This piece carries a robot's tool drive and swings +-130 degrees about axis y past a neck 76 mm wide and 64 mm thick, 42 mm in radius round y. Measured from where y crosses the tool axis x: a reducer seats at y = -74, with a 95 mm body, a 112 mm flange and sixteen M4 on 104 mm. A 78 x 10 mm bearing sits at y = 44 to 54. A 40 mm shaft cartridge seats at y = 54, x = 79.6, belt-driven from y under a cover at y = 80. The tool reducer seats at x = 112, with a 63 mm spigot and twelve M4 on 80 mm. Two 28 x 14 mm buffers on M6 studs must meet the neck at 131 degrees, on lands milled 32 mm from its middle plane, at 72 mm radius, y = -24. Three M4 on 26 mm radius hold the cartridge, and six M3 the cover. A belt tensioner takes an M6 at x = 45.5, y = 54, z = -17.2. A zeroing gauge, M8 with a 6 mm feeler, seats 66.5 mm from axis y at y = -53, 20 degrees from -z toward x. The tool drive's bevels need two M6 grease ports. Peak torque about y is 160 N m; 1,000 a year.

Cheeks, belt room and nose in one piece keep all the bores in line. A356, sand cast round a core for the throat, gives this hollow shape at 1,000 a year; the seats are bored afterwards. Cored holes of 88 and 66 mm leave at least 3 mm to cut.

The throat is 80 mm wide, 2 mm clear of the neck on each side. The web between the cheeks is a wedge with 45 degree flanks, so the neck can fold past it. The tightest place in that fold is the 3.5 mm wall round the shaft cartridge: at 130 degrees it lies 79.6 x sin 50 - 23.5 = 37 mm from the neck's middle plane, against 32 mm of neck. The two touch at 135.5 degrees, which leaves the buffers 4.5 degrees to stop the fork in.

The cheeks follow an egg of 61 and 45 mm radius, which takes in the reducer's flange and the belt. At 160 N m the sixteen screws share 3.1 kN, under 200 N each. The buffers screw into the flanks of the throat.

The part in CadQuery (millimetres):

```python
"""Wrist fork. A5 is its swing about y, A6 the turn of the tool about x."""

import math
import cadquery as cq

WAYS = {"+X": (1, 0, 0), "-X": (-1, 0, 0), "+Y": (0, 1, 0), "-Y": (0, -1, 0), "+Z": (0, 0, 1), "-Z": (0, 0, -1)}
PITCH = {3: 0.5, 4: 0.7, 5: 0.8, 6: 1, 8: 1.25, 10: 1.5, 12: 1.75, 16: 2, 20: 2.5}  # ISO 261
LEAD = 0.5  # lead-in chamfer
POINT = math.tan(math.radians(20)) / 2  # height of a 140 degree drill point, per diameter


def at(x=0, y=0, z=0, way="+Z"):
    """The plane through a point that looks along way."""
    return cq.Plane((x, y, z), WAYS["+Y" if way[1] == "X" else "+X"], WAYS[way])


def polar(radius, angle):
    return radius * math.cos(math.radians(angle)), radius * math.sin(math.radians(angle))


def ring(pcd, count, start=0):
    return [polar(pcd / 2, start + 360 * k / count) for k in range(count)]


CENTRE = ((0, 0),)


def revolved(section, plane, points=CENTRE):
    """The solids of a section (r, z) about the plane's normal, one at each point."""
    solid = cq.Workplane("XZ").polyline(section).close().revolve(360, (0, 0, 0), (0, 1, 0)).val()
    return cq.Workplane(plane).pushPoints(points).eachpoint(lambda loc: solid.moved(loc), True)


def holes(plane, points, d, depth, kind="tapped", spot=()):
    """Holes that go down from a plane: tapped or reamed. spot: a counterbore (d, height) that ends on the plane."""
    # The drill that goes before a tap or reamer, and its depth
    if kind == "tapped":
        drill, bottom = round(d - PITCH[d] + 0.01, 1), depth + 2 * PITCH[d]
    else:
        drill, bottom = d - 0.2, depth + 1
    section = [(0, spot[1]), (spot[0] / 2, spot[1]), (spot[0] / 2, 0)] if spot else [(0, 0)]
    section += [(d / 2, 0), (d / 2, -depth), (drill / 2, -depth), (drill / 2, -bottom), (0, -bottom - POINT * drill)]
    return revolved(section, plane, points)


def seat(plane, *steps):
    """A stepped bore, (d, depth) from the widest on, with a lead-in at its mouth."""
    section, top = [(0, 0.2), (steps[0][0] / 2 + LEAD + 0.2, 0.2)], LEAD
    for d, depth in steps:
        section += [(d / 2, -top), (d / 2, -depth)]
        top = depth
    return revolved([*section, (0, -top)], plane)


def prism(circles, plane, height, grow=0.0):
    """A band drawn round two circles (x, y, r) on the x axis, extruded."""
    (a, _, p), (b, _, q) = circles
    p, q = p + grow, q + grow
    normal = math.degrees(math.acos((p - q) / (b - a)))
    (px, py), (qx, qy) = polar(p, normal), polar(q, normal)
    return (
        cq.Workplane(plane)
        .moveTo(a + px, py)
        .threePointArc((a - p, 0), (a + px, -py))
        .lineTo(b + qx, -qy)
        .threePointArc((b + q, 0), (b + qx, qy))
        .close()
        .extrude(height)
    )


A5_RANGE = (-130, 130)
SHORT_GAUGE = 26.5
FEELER = 6
TRANSFER_X = 79.6
A5_OVERRUN, A5_STOP_RADIUS, A5_STOP_Y, A5_LAND, WRIST_BUFFER = 1, 72, -24, 32, (28, 14, 6)
CHEEK, CHEEK_RADIUS, A5_CASE_Y, BELT_FLOOR, COVER_SEAT, NOSE_END, NOSE_RADIUS = 40, 61, -74, 54, 80, 112, 44
EGG = ((0, 0, CHEEK_RADIUS), (66, 0, 45))
BELT_ROOM = ((0, 0, 49), (TRANSFER_X - 2, 0, 28))
CAP_SEAT, A5_FLANGE_D, THROAT_EDGE, NOSE_ROOT = -84, 112, 8, 80
THROAT_X, THROAT_ANGLE = 55, 45  # where the two flanks of the throat meet, and their slope
COVER_POINTS = (polar(55, 145), polar(55, 215), polar(55, 78), polar(55, 282), (78, 34), (78, -34))
TRANSFER_POINTS = (polar(26, 135), polar(26, 180), polar(26, 225))
ROLLER_CENTRE = (44, 17.2)
ROLLER_OFFSET = 1.5
A5_CARRIER, A5_GAUGE_Y, A5_GAUGE_LEAN = 80, -53, 20
A5_GAUGE_LOCATION = (
    cq.Location((0, 0, 0), (0, 1, 0), -A5_GAUGE_LEAN)
    * at(0, A5_GAUGE_Y, -A5_CARRIER / 2 - SHORT_GAUGE, "-Z").location
)
A5_GAUGE_AT = cq.Plane(A5_GAUGE_LOCATION)
A5_SPARES_AT = cq.Plane(A5_GAUGE_LOCATION * cq.Location((0, 0, -6)))


def buffer_hole(sense):
    """The thread and the seat of a round buffer that faces along the circle about A5, in the given sense."""
    d, height, stud = WRIST_BUFFER
    angle = sense * (180 - A5_RANGE[1] - A5_OVERRUN)
    place = (
        at(0, A5_STOP_Y, 0, "-Y").location
        * cq.Location((0, 0, 0), (0, 0, 1), angle)
        * cq.Location((A5_STOP_RADIUS, -sense * (A5_LAND + height), 0))
        * at(way="+Y" if sense > 0 else "-Y").location
    )
    return holes(cq.Plane(place), CENTRE, stud, stud + 5, spot=(d + 1, 6))


# The room in which the neck swings to both ends of A5
run, rise = polar(110, THROAT_ANGLE)
throat = (
    cq.Workplane("XZ")
    .polyline([(THROAT_X, 0), (THROAT_X + run, rise), (-80, rise), (-80, -rise), (THROAT_X + run, -rise)])
    .close()
    .extrude(CHEEK, both=True)
)


def throat_mouth(edge):
    """Whether an edge lies where the throat breaks out of the fork's side."""
    ends = edge.startPoint(), edge.endPoint()
    return all(abs(p.y) < CHEEK + 1 and abs(p.z) > 1 for p in ends)


fork = (
    prism(EGG, at(0, CAP_SEAT, 0, "+Y"), COVER_SEAT - CAP_SEAT)
    .cut(throat)
    .edges()
    .filter(throat_mouth)
    .fillet(THROAT_EDGE)
)
fork = (
    fork.union(cq.Workplane(at(NOSE_ROOT, way="+X")).circle(NOSE_RADIUS).extrude(NOSE_END - NOSE_ROOT))
    .union(revolved([(0, -14), (17, -14), (10.5, 2), (0, 2)], A5_GAUGE_AT))
    .cut(throat)
    .union(cq.Workplane(at(TRANSFER_X, 3, way="+Y")).circle(47 / 2).extrude(CHEEK - 3))  # a 3.5 mm wall round the shaft cartridge
)

# The cored bores of both cheeks, and the belt room
fork = (
    fork.cut(cq.Workplane(at(0, CHEEK - 10, 0, "+Y")).circle(33).extrude(100 - CHEEK))
    .cut(prism(BELT_ROOM, at(0, BELT_FLOOR + 3, 0, "+Y"), 33, grow=-3))
    .cut(cq.Workplane(at(0, 10 - CHEEK, 0, "-Y")).circle(44).extrude(110 - CHEEK))
)

case_plane = at(0, A5_CASE_Y, 0, "-Y")
belt_plane = at(0, BELT_FLOOR, 0, "+Y")
transfer_plane = at(TRANSFER_X, BELT_FLOOR, 0, "+Y")
nose_plane = at(NOSE_END, way="+X")

fork = (
    fork.cut(seat(at(0, CAP_SEAT, 0, "-Y"), (A5_FLANGE_D + 1, A5_CASE_Y - CAP_SEAT)))
    .cut(seat(case_plane, (95, -A5_CASE_Y - CHEEK + 0.5)))
    .cut(holes(case_plane, ring(104, 16, 11.25), 4, 12))
    .cut(prism(BELT_ROOM, belt_plane, COVER_SEAT - BELT_FLOOR))
    .cut(seat(belt_plane, (78, 10.5), (72, BELT_FLOOR - CHEEK + 0.5)))
    .cut(seat(transfer_plane, (40, BELT_FLOOR - 8)))
    .cut(holes(transfer_plane, TRANSFER_POINTS, 4, 10))
    .cut(holes(at(0, COVER_SEAT, 0, "+Y"), COVER_POINTS, 3, 10))
    .cut(seat(nose_plane, (63, 5), (42, NOSE_END - TRANSFER_X - 4)))
    .cut(holes(nose_plane, ring(80, 12, 15), 4, 11))
)

# The thread of a gauge cartridge, and the guide of its feeler
fork = fork.cut(holes(A5_GAUGE_AT, CENTRE, 8, 10, spot=(24, 4))).cut(holes(A5_GAUGE_AT, CENTRE, FEELER, 21, "reamed"))
fork = fork.cut(holes(A5_SPARES_AT, ((26, 0), (40, 0)), 4, 6, spot=(10, 8)))  # spare fixing points

# grease in and out, for the A6 bevels and reducer
for side, way in ((1, "+Z"), (-1, "-Z")):
    fork = fork.cut(holes(at(101, 0, side * (NOSE_RADIUS - 4), way), CENTRE, 6, 21, spot=(12, 5)))

for sense in (1, -1):
    fork = fork.cut(buffer_hole(sense))

roller_point = (ROLLER_CENTRE[0] + ROLLER_OFFSET, ROLLER_CENTRE[1])
fork = fork.cut(holes(belt_plane, [roller_point], 6, BELT_FLOOR - CHEEK + 2))

result = fork
```
